Front half of the robot's hip block; the same piece serves both hips, 120 a year. Zero is the hip's centre; y forward, z up.

- Rear half: meets it at y 0. Hollow 3 mm dowels at x ±6.3, z 12.9 enter 2.5 mm, with screw pilots behind them.
- Roll servo, 8 mm wide: shaft forward, top at y 9.3, tail up to z 18.5. Round its head a 15.4 mm drum rolls up to 17° either way. The drum's front journal runs in a ring 13 mm outside, from y 11.8 to 14.8. From the drum's sides 13.2 mm stubs pass out through the block to x ±10.3; drum and stubs are the program's "cross".
- Yaw hub: comes down on the centre line. Flange 17.5 mm across, fore-and-aft flats 14 apart, z 16.5 to 18.5; 12 mm neck above. An 8.6 mm slot runs fore and aft through the flange, for the roll servo's tail.
- Torso: underside at z 21.2, with a stop groove for a 3.4 mm lug at y 11, up to z 23.5. Round the yaw hub a 15.4 mm boss hangs down to z 20.6, and the bearing ring in it to z 20.35.
- Thigh fork: cheeks at x ±12.4, radius 17.7 about z −4.5. On the pitch axis the cheeks have bosses up to 16 mm across, whose bearing rings reach in to x ±10.55. The fork also lifts 90° forward, rolled 10.5° either way; its fork's rounded floor is 19 mm from zero.

Roll stalls at 0.41 N m, yaw at 0.165.

The yaw hub's flange and the servo both have to be enclosed, so the block closes on them from front and rear. This half is sintered from PA12, and its seats are machined from 0.3 mm of stock.

The block is 18.6 mm wide. That leaves 1.3 mm of wall beside the drum's 16 mm room and 2.3 mm beside the hub's flats, which the lifted thigh's relief thins to 1.9 mm at the flange's top. The T-slot grips the flange 0.1 mm tight, and lands hold the servo by its tail, above the moving drum. The bearing ring is pressed in from inside against 1.4 mm of front wall.

The cheeks decide the flanks. At 17° of roll a cheek's top edge swings in to about x 8, inside the block's 9.3, so both sides are hollowed there. At y 0 that leaves only 0.86 mm between the hollow and the T-slot's lower edge, a weak spot. The lifted thigh takes more from the front, and that relief runs out through the top.

The dowels put the two halves' bearings in line. Long 2 mm screws pass through them and draw the halves shut. The stop lug is printed on, 3.2 mm high.

CAD program (CadQuery, mm):

```python
"""Hip block front."""

from math import acos, cos, sin
import cadquery as cq

GAP = 0.3
SNUG = 0.15
LEAD = 0.3
CLEAR_D = 2.3
HEAD_BORE = 4.2
STOCK = 0.3  # printed onto every face that is machined afterwards
SERVO_TAIL, SERVO_W, SERVO_H = 18.5, 8, 16.8
SERVO_HEAD = 5
SERVO_R = 1
CRADLE_R = 2.1
TIGHT = 0.1
END_PLAY = 0.1
COLLAR_SEAT = 13
COLLAR_L = 3
HUB_FACE, HUB_NECK, HUB_END = 9.9, 11.4, 13.4
HUB_D, HUB_FLATS, HUB_CORNER = 17.5, 14, 4.7
THRUST_D = 12
KEY_NECK = 2.4
DOWEL_D = 3
DOWEL_L = 5
LEG_ROLL = 10.5
RANGE = {"hip roll": (-10, 17), "hip pitch": (-30, 90)}
THIGH_L = 41
BLOCK_R = 9.3
BLOCK_HALF = 16.2
BLOCK_EDGE = 4.3
HIP_TOP = 20
CROSS_R = 7.7
BLOCK_SERVO_Y = 9.3
BLOCK_LANDS, BLOCK_LAND_L = (CROSS_R + 1, 16.5), 6.5  # where a block grips the roll servo: along its tail, and each way from the block's middle
HIP_WINDOW = [(2, 5.5, 7.6), (4, 7, 8.9), (11, 7.3, 11.2)]  # room for the cross to roll: x, half length, half height
BLOCK_SCREW_X = 6.3
HIP_SCREW = (11, 12.9)
YAW_WAY_R = 11
YAW_STOP_D, YAW_STOP_H = 3.4, 3.2  # the hip yaw's stop lug, opposite the leads
KNEE_R, KNEE_DROP, CHEEK_R, CHEEK_Z = 14.3, 1.1, 17.7, 36.5
CHEEK_OUT = 17.6
CHEEK_IN = 12.4
CROTCH_Z = 22
CHEEK_BOSS_D = (15, 16)
HIP_COLLAR_X = 10.55
FAR = 100


def bore(d, floor, mouth):
    """A round seat along y with a lead-in at its mouth."""
    return (
        cq.Workplane("XY")
        .polyline([(0, mouth), (d / 2 + LEAD, mouth), (d / 2, mouth + LEAD), (d / 2, floor), (0, floor)])
        .close()
        .revolve(360, (0, 0), (0, 1))
    )


def tongue(r, z, top):
    """A rear view with a round end about z, and straight sides that run up to top."""
    return (
        cq.Workplane("XZ")
        .moveTo(-r, z)
        .threePointArc((0, z - r), (r, z))
        .lineTo(r, top)
        .lineTo(-r, top)
        .close()
    )


def egg(r0, r1, z0, z1):
    """A side view of two circles, one above the other, and their common tangents."""
    turn = acos((r0 - r1) / (z1 - z0))
    y, z = sin(turn), cos(turn)
    return (
        cq.Workplane("YZ")
        .moveTo(-r0 * y, z0 + r0 * z)
        .threePointArc((0, z0 - r0), (r0 * y, z0 + r0 * z))
        .lineTo(r1 * y, z1 + r1 * z)
        .threePointArc((0, z1 + r1), (-r1 * y, z1 + r1 * z))
        .close()
    )


collar_y = BLOCK_SERVO_Y + KEY_NECK + END_PLAY  # from the block's middle to the collar
floor_y = BLOCK_SERVO_Y - TIGHT / 2  # and to the land that clamps the servo's top
land_z, land_l = BLOCK_LANDS[0], BLOCK_LANDS[1] - BLOCK_LANDS[0]

block = tongue(BLOCK_R, 0, HIP_TOP).extrude(-BLOCK_HALF)
block = block.faces(">Y").edges("not >Z").fillet(BLOCK_EDGE)

# the roll servo is gripped by its tail alone
servo = (
    cq.Workplane("XY", origin=(-SERVO_W / 2 - GAP, BLOCK_SERVO_Y - SERVO_H - GAP, -SERVO_HEAD - GAP))
    .box(SERVO_W + 2 * GAP, SERVO_H + 2 * GAP, SERVO_HEAD + SERVO_TAIL + 2 * GAP, centered=False)
    .edges("|Y")
    .fillet(SERVO_R + GAP)
)
cross = cq.Workplane("XZ").circle(CROSS_R + GAP).extrude(collar_y, both=True)
block = block.cut(servo).cut(cross)

# raised pads with lead-ins all round
flank_land = (
    cq.Workplane("XY", origin=((SERVO_W - TIGHT) / 2, SNUG, land_z))
    .box(GAP + SNUG, BLOCK_LAND_L - SNUG, land_l, centered=False)
    .faces("<X")
    .chamfer(LEAD)
)
floor_land = (
    cq.Workplane("XY", origin=(CRADLE_R - SERVO_W / 2, floor_y, land_z))
    .box(SERVO_W - 2 * CRADLE_R, GAP + SNUG, land_l, centered=False)
    .faces("<Y")
    .chamfer(LEAD)
)
block = block.union(flank_land).union(flank_land.mirror("YZ")).union(floor_land)
block = block.cut(bore(COLLAR_SEAT, collar_y + COLLAR_L, collar_y))

window = cq.Workplane("YZ")
for x, length, height in HIP_WINDOW:
    window = window.workplane(offset=x - window.plane.origin.x).slot2D(2 * height, 2 * length, 90)
window = window.loft(ruled=True)
block = block.cut(window).cut(window.mirror("YZ"))

# T-slot, which grips the yaw hub's flange on its rim and on both faces
hub_z = HIP_TOP + HUB_FACE
neck_l = HUB_END - LEAD - STOCK - HUB_FACE
neck = cq.Workplane("XY", origin=(0, 0, HIP_TOP - neck_l)).circle(THRUST_D / 2 + SNUG).extrude(neck_l)
flange_r = HUB_D / 2 - TIGHT / 2
flat_x = HUB_FLATS / 2 - TIGHT / 2
flat_y = (flange_r**2 - flat_x**2) ** 0.5
flange = (
    cq.Workplane("XY", origin=(0, 0, hub_z - HUB_END + TIGHT / 2))
    .moveTo(flat_x, -flat_y)
    .lineTo(flat_x, flat_y)
    .threePointArc((0, flange_r), (-flat_x, flat_y))
    .lineTo(-flat_x, -flat_y)
    .threePointArc((0, -flange_r), (flat_x, -flat_y))
    .close()
    .extrude(HUB_END - HUB_NECK - TIGHT)
    .edges("|Z")
    .fillet(HUB_CORNER - TIGHT / 2)
)
block = block.cut(neck).cut(flange)

# room for the thigh's cheek at the end of the roll
cheek = (
    cq.Workplane("YZ", origin=(CHEEK_IN - GAP, 0, CHEEK_Z - THIGH_L))
    .circle(CHEEK_R)
    .extrude(FAR)
    .rotate((0, 0, 0), (0, 1, 0), -RANGE["hip roll"][1])
)
boss = (
    cq.Workplane("YZ", origin=(HIP_COLLAR_X - GAP, 0, 0))
    .circle((CHEEK_BOSS_D[1] + GAP) / 2)
    .extrude(FAR)
    .rotate((0, 0, 0), (0, 1, 0), -RANGE["hip roll"][1])
)

# and for the thigh when it is lifted
thigh = egg(KNEE_R + GAP, CHEEK_R + GAP, -KNEE_DROP, CHEEK_Z).extrude(CHEEK_OUT, both=True)
thigh = thigh.union(  # its room runs out through the front piece's top
    cq.Workplane("XY", origin=(-CHEEK_OUT, 0, 0)).box(2 * CHEEK_OUT, FAR, THIGH_L + GAP, centered=False)
)
thigh = thigh.cut(tongue(CHEEK_IN - GAP, CROTCH_Z + CHEEK_IN, FAR).extrude(FAR, both=True))
lifted = (
    thigh.translate((0, 0, -THIGH_L))
    .rotate((0, 0, 0), (1, 0, 0), RANGE["hip pitch"][1])
    .rotate((0, 0, 0), (0, 1, 0), -LEG_ROLL)
)
for room in (cheek, boss, lifted):
    block = block.cut(room).cut(room.mirror("YZ"))

# stop lug
lug = (
    cq.Workplane("XY", origin=(0, YAW_WAY_R, HIP_TOP))
    .circle(YAW_STOP_D / 2)
    .extrude(YAW_STOP_H)
    .faces(">Z")
    .chamfer(LEAD)
)
block = block.union(lug)

# dowels, and screws with their heads to the front
screw_y, screw_z = HIP_SCREW
dowel = bore(DOWEL_D, DOWEL_L / 2 + SNUG, 0)
for x in (BLOCK_SCREW_X, -BLOCK_SCREW_X):
    shank = cq.Workplane("XZ", origin=(x, 0, screw_z)).circle(CLEAR_D / 2).extrude(-screw_y)
    head = cq.Workplane("XZ", origin=(x, screw_y, screw_z)).circle(HEAD_BORE / 2).extrude(-FAR)
    block = block.cut(dowel.translate((x, 0, screw_z))).cut(shank).cut(head)

result = block
```
